Two rails, left and right, carry a feeder's crossbar: 240 a year, one form for both. Datum: loading end, centre line, underside, in mm.

- Posts, 19 square, hold it by M5 screws from above at 9.5 and 394.5. A 3 mm pin stands 2.5 out of each post, 4 to the right of centre, at 4 and 389.
- A ball track, 12 wide and 190 long, runs from 318. Its M3 holes start at 338, pitch 25. It must lie straight and passes over the second post screw.
- A cylinder's clevis foot, 17.2 wide, has M5 screws at 112.1 and 127.1 and its pin at 125.1, 27 above its base. That pin must be level with the piston rod, 17.8 above the track's base. The foot reaches 18 behind the pin and 7 in front.
- Regulator straps hang below on M4 screws at 48, 66, 212 and 230.

Loads: 32 N up or down at 474, 25 N along the cylinder. Keep it light.

Square 6061-T6 bar of 19.05 mm matches the posts and is just wider than the clevis foot. It is sawn to 510 mm, 2 mm past the track, and milled.

The track lies in a seat 1 mm deep and 12.5 mm wide, and is pushed against one shoulder to make it straight. The seat starts 4 mm before the track, so its 3.5 mm cutter corners stay clear. The second post screw is counterbored below the seat, and the track hole at 388 gets no thread, which would leave a wall of only 0.2 mm to that counterbore.

The clevis foot's base must lie 9.2 mm below the track's, so its notch is 10.2 mm deep. The 8.8 mm left there sees 25 N × 31 mm on 182 mm³ from the cylinder, or 4.3 MPa; at the second post screw, 32 N × 79.5 mm on 584 mm³ gives 4.4 MPa.

Pin holes are 3.03 mm, a slip fit. Both rails carry the strap threads.

The part in FreeCAD (millimetres):

```python
"""Rail."""

import math
import FreeCAD as App
import Part
from FreeCAD import Vector

G18 = 9.728  # ISO 228 G1/8
PITCH = {2.5: 0.45, 3: 0.5, 4: 0.7, 5: 0.8, 6: 1, 8: 2, G18: 0.907, 12: 1, 16: 1.5, 18: 1, 21: 1, 24: 1.5}  # 8 is the trapezoidal Tr8 x 2
CLEAR = {2.5: 2.9, 3: 3.4, 4: 4.5, 5: 5.5, 6: 6.6}
DRILL_POINT = 140
LEAD_IN = 0.4
DOWEL_D, DOWEL_SLIP, DOWEL_DEPTH = 3, 3.03, 5.5  # ISO 2338 m6: pressed into 3 H7, and a slip fit in the other piece
BASE_L = 404
FOOT_H = 11
PLATE_T = 3.04
BAR = 19.05
FRAME_H = 7.938
BLOCK_H = 40  # corner blocks between the upper and lower bars
BASE_H = 2 * (PLATE_T + FRAME_H) + BLOCK_H
DECK_Z = FOOT_H + BASE_H
POST_YS = (BAR / 2, BASE_L - BAR / 2)
POST_H, RAIL_L = 130, 510
RAIL_Z = DECK_Z + POST_H + BAR
DOWEL_L = 8
DOWEL_OFF = 5.5
TOP_DOWEL_X = 4
RAIL_DOWEL_DEPTH = DOWEL_L - DOWEL_DEPTH + 1
RAIL_CBORE = (9.5, 5.5)
STROKE = 125
CYL_L = 50 + STROKE  # between the shoulders
ROD_OUT = 22
ROD_THREAD = 16
EYE_AT = CYL_L + 3
TRACK_W = 12
TRACK_Y = 318
TRACK_PITCH = 25
TRACK_HOLE_YS = [TRACK_Y + 20 + k * TRACK_PITCH for k in range(7)]
TRACK_SCREW_YS = [y for y in TRACK_HOLE_YS if abs(y - POST_YS[1]) > 10]  # one hole lies too near the counterbore of the post's screw
TRACK_SCREW_DEPTH = 7.5
SEAT_W, SEAT_DEPTH, SEAT_CORNER, SEAT_Y = TRACK_W + 0.5, 1, 3.5, TRACK_Y - 4  # the track is pushed against the milled seat's -x shoulder
TRACK_Z = RAIL_Z - SEAT_DEPTH
CARRIAGE_H = 13
CROSS_W = 31.75
CROSS_T = 9.525
CROSS_Y = 474
CROSS_Z = TRACK_Z + CARRIAGE_H
ROD_Z = CROSS_Z + CROSS_T / 2
ROD_ENGAGED = 8
SHOULDER_Y = CROSS_Y - CROSS_W / 2 + ROD_ENGAGED - ROD_THREAD - ROD_OUT - STROKE
PIVOT_Y = SHOULDER_Y - EYE_AT
CLEVIS_H = 27
CLEVIS_R = 7
CLEVIS_BACK = 18
NOTCH_DEPTH = CLEVIS_H - (ROD_Z - RAIL_Z)
CLEVIS_SCREW_YS = (-13, 2)
NOTCH_YS = (PIVOT_Y - CLEVIS_BACK - 0.5, PIVOT_Y + CLEVIS_R + 0.5)
REG_YS = (57, 221)
STRAP_SCREW = 9
STRAP_SCREW_DEPTH = 8.1
UP = Vector(0, 0, 1)
DOWN = Vector(0, 0, -1)


def at(point, z=UP):
    """A place whose z axis points along z."""
    return App.Placement(Vector(*point), App.Rotation(UP, z)).toMatrix()


def half_section(*points):
    """Half of a turned section, as (radius, z)."""
    corners = [Vector(r, 0, z) for r, z in points]
    return Part.Face(Part.makePolygon(corners + corners[:1]))


def tap_drill(size):
    return round(size - PITCH[size] + 0.01, 1) if size > 2.5 else round(size - PITCH[size], 2)


def drill_depth(size, depth):
    """Full-size depth of the hole under a thread of that depth."""
    return round(depth + 1.5 * PITCH[size] + 0.1, 1)


def point_length(d, angle=DRILL_POINT):
    return d / 2 / math.tan(math.radians(angle / 2))


def tapped(size, depth):
    """What tap and drill take out of a blind hole."""
    r, end = tap_drill(size) / 2, drill_depth(size, depth)
    section = half_section((0, 0), (size / 2, 0), (size / 2, -depth), (r, -depth), (r, -end), (0, -end - point_length(2 * r)))
    return section.revolve(Vector(0, 0, 0), UP, 360)


def dowel_seat(d=DOWEL_D, depth=DOWEL_DEPTH):
    """What drill, reamer and spot mill take out of a blind hole for a dowel."""
    section = half_section((0, 0), (d / 2 + LEAD_IN, 0), (d / 2, -LEAD_IN), (d / 2, -depth - 0.5), (0, -depth - 1))
    return section.revolve(Vector(0, 0, 0), UP, 360)


rail = Part.makeBox(BAR, RAIL_L, BAR, Vector(-BAR / 2, 0, 0))
rail = rail.cut(Part.makeBox(BAR, NOTCH_YS[1] - NOTCH_YS[0], NOTCH_DEPTH, Vector(-BAR / 2, NOTCH_YS[0], BAR - NOTCH_DEPTH)))

seat = Part.makeBox(SEAT_W, RAIL_L, SEAT_DEPTH, Vector(-TRACK_W / 2, SEAT_Y, BAR - SEAT_DEPTH))
seat = seat.makeFillet(SEAT_CORNER, [e for e in seat.Edges if e.BoundBox.ZLength > SEAT_DEPTH / 2])
rail = rail.cut(seat)

for y, z in ((POST_YS[0], BAR), (POST_YS[1], BAR - SEAT_DEPTH)):
    rail = rail.cut(Part.makeCylinder(RAIL_CBORE[0] / 2, RAIL_CBORE[1], Vector(0, y, z), DOWN))
    rail = rail.cut(Part.makeCylinder(CLEAR[5] / 2, BAR, Vector(0, y, z), DOWN))
for y in CLEVIS_SCREW_YS:
    rail = rail.cut(Part.makeCylinder(5 / 2, BAR + 2, Vector(0, PIVOT_Y + y, -1)))
for y in TRACK_SCREW_YS:
    rail = rail.cut(tapped(3, TRACK_SCREW_DEPTH).transformed(at((0, y, BAR - SEAT_DEPTH))))
for y in POST_YS:
    rail = rail.cut(dowel_seat(DOWEL_SLIP, RAIL_DOWEL_DEPTH).transformed(at((TOP_DOWEL_X, y - DOWEL_OFF, 0), DOWN)))
for y in REG_YS:  # for the regulator straps
    for s in (-1, 1):
        rail = rail.cut(tapped(4, STRAP_SCREW_DEPTH).transformed(at((0, y + s * STRAP_SCREW, 0), DOWN)))

result = rail
Part.show(result)
```
